- **Job:** upper surface of a small drone's left wing.
- **Axes:** x from the aircraft's centreline, y aft, z up.
- **Wing form:** from x 324 to 876. Leading edge from y -33 to 242, trailing edge from 271 to 401; 40 mm thick at the root, 18 at the tip, with 5° of nose-down twist about 60% of the chord. From z 0 at the root the wing rises 2.6° outward, 25 mm by the tip.
- **Lower skin:** meets this one along the nose line and the trailing edge.
- **Rotor bay:** radius 113 about x 324, y 0, to be left open.
- **Fairing ahead:** joins at y 58, from x 421 to 507.
- **Elevon:** from x 442 to the tip. Its hinge lies 33 mm ahead of the trailing edge; the skin ends 13 mm ahead of the hinge, square to it.
- **Inside:** ribs at x 326.5, 394, 462 and 858. Rigid foam is poured in after closing and bonds to the skins.
- **Load:** 52 N of lift on the wing. Full sun at 40 °C.
- 60 a year; every gram counts.

The foam decides the thickness. It backs nearly all of the skin, so the skin needs no stiffness of its own between ribs, even in the sun, and 0.7 mm will do. Over about 0.096 m² that weighs 72 g; each further tenth of a millimetre would add 10 g.

I form it from ASA sheet, which stands sunlight and needs only a simple mould at 60 a year. The skin ends on the nose line, where the surface stands upright, so it has no undercut and lifts straight off. Straight lines join the root section to the tip section, which keeps the mould simple to cut.

The outline is trimmed afterwards: the round bay, the straight edge for the fairing and the step for the elevon. I leave a gap of 0.15 mm at root, tip and fairing. The step's inside corner has a 2.1 mm radius, because a sharp one would start a crack.

The model, in CadQuery:

```python
"""Left upper skin."""

import math
import cadquery as cq

DATUM_Z = 130  # reach of the trimming cut above and below z 0, well clear of the wing
BOND = 0.15  # glue line
SEAM = 0.05  # half the glue line between an upper and a lower skin
WING_SKIN = 0.7  # on a foam core, which keeps it from buckling in the sun
WING_EDGE = WING_SKIN + 0.25
ROOT_X, TIP_X = 324, 876  # joints to the body and to the winglet
ROOT_LEAD, ROOT_TRAIL = -33, 271
LEAD_SWEEP, TRAIL_SWEEP, DIHEDRAL = 26.5, 13.3, 2.6
ROOT_THICK, TIP_THICK = 40, 18
SHARE = 0.56  # of the thickness, above the chord
WASHOUT, TWIST_AXIS = 5, 0.6  # trims the tailless wing: the tip's nose is turned down about this share of the chord
HORN_Y = 58  # joint to the wing skins
ELEVON_FROM = 442
ELEVON_GAP = 8
ELEVON_CHORD = 32
ELEVON_R = 5
COVE = ELEVON_R + ELEVON_GAP
RING_X = ROOT_X
BAY_R = 113


def tan(degrees):
    return math.tan(math.radians(degrees))


def steps(first, last, count):
    return [first + (last - first) * k / count for k in range(count + 1)]


def outline(*runs):
    """A closed wire: a spline through each run of points, and straight lines from run to run."""
    edges = []
    for run, after in zip(runs, runs[1:] + runs[:1]):
        points = [cq.Vector(*p) for p in run]
        edges.append(cq.Edge.makeSpline(points, parameters=[float(k) for k in range(len(points))]))
        edges.append(cq.Edge.makeLine(points[-1], cq.Vector(*after[0])))
    return cq.Wire.assembleEdges(edges)


def lead(x):
    return ROOT_LEAD + (x - ROOT_X) * tan(LEAD_SWEEP)


def trail(x):
    return ROOT_TRAIL + (x - ROOT_X) * tan(TRAIL_SWEEP)


def thick(x):
    return ROOT_THICK + (TIP_THICK - ROOT_THICK) * (x - ROOT_X) / (TIP_X - ROOT_X)


def rise(x):
    return (x - ROOT_X) * tan(DIHEDRAL)


def chord_z(x, y):
    """Height of the wing's chord, with dihedral and washout."""
    fall = (trail(TIP_X) - lead(TIP_X)) * tan(WASHOUT) * (x - ROOT_X) / (TIP_X - ROOT_X)
    return rise(x) + fall * ((y - lead(x)) / (trail(x) - lead(x)) - TWIST_AXIS)


def camber(u, height):
    """Height of a wing's surface over its chord, at u of the chord; it runs out flat at the trailing edge."""
    u = min(max(u, 0), 1)
    naca = 2.969 * math.sqrt(u) - 1.26 * u - 3.516 * u**2 + 2.843 * u**3 - 1.036 * u**4
    return height * naca * (1 - math.exp((u - 1) / 0.06)) + WING_EDGE * u


def foil(front, back, height, inset=0):
    """Points (y, z) of one surface from the nose to the end of the chord, moved in by inset."""
    points = []
    for t in steps(0, 1, 24):
        u = (1 - math.cos(t * math.pi * 0.8)) / (1 - math.cos(math.pi * 0.8))
        slope = math.atan2(camber(u + 1e-6, height) - camber(u, height), (back - front) * 1e-6) if t else math.pi / 2
        inward = inset * math.hypot(1, tan(LEAD_SWEEP) * math.sin(slope))
        points.append((front + u * (back - front) + inward * math.sin(slope), camber(u, height) - inward * math.cos(slope)))
    return points


def wing_arc(x, inset=0):
    """Points along the wing's chord at x, from the nose to the trailing edge."""
    return [(x, y, chord_z(x, y) + max(z, SEAM)) for y, z in foil(lead(x), trail(x), SHARE * thick(x), inset)]


def hinge_y(x, ahead=0):
    """The elevon's hinge line in plan, or a line that much ahead of it."""
    return trail(x) - (ELEVON_CHORD + ahead) * math.hypot(1, tan(TRAIL_SWEEP))


WING_ENDS = (ROOT_X - 12, TIP_X + 12)


def wing_sheet():
    """A wing skin before it is trimmed."""
    return cq.Solid.makeLoft([outline(wing_arc(x), wing_arc(x, WING_SKIN)[::-1]) for x in WING_ENDS], True)


def skin_plan():
    """What is kept of a left wing skin, in plan, as a tall block."""
    inner, outer, corner = ROOT_X + BOND, TIP_X - BOND, (ELEVON_FROM, hinge_y(ELEVON_FROM, COVE))
    base = cq.Workplane("XY", origin=(0, 0, -DATUM_Z))
    bay = base.moveTo(RING_X, 0).circle(BAY_R).extrude(2 * DATUM_Z)
    return (
        base.polyline(
            [
                (inner, HORN_Y + BOND),
                (outer, HORN_Y + BOND),
                (outer, hinge_y(outer, COVE)),
                corner,
                (ELEVON_FROM, trail(ELEVON_FROM) + 9),
                (inner, trail(inner) + 9),
            ]
        )
        .close()
        .extrude(2 * DATUM_Z)
        .edges(cq.selectors.NearestToPointSelector((corner[0], corner[1], 0)))
        .fillet(2.1)
        .cut(bay)
    )


result = cq.Workplane(obj=wing_sheet()).intersect(skin_plan())
```
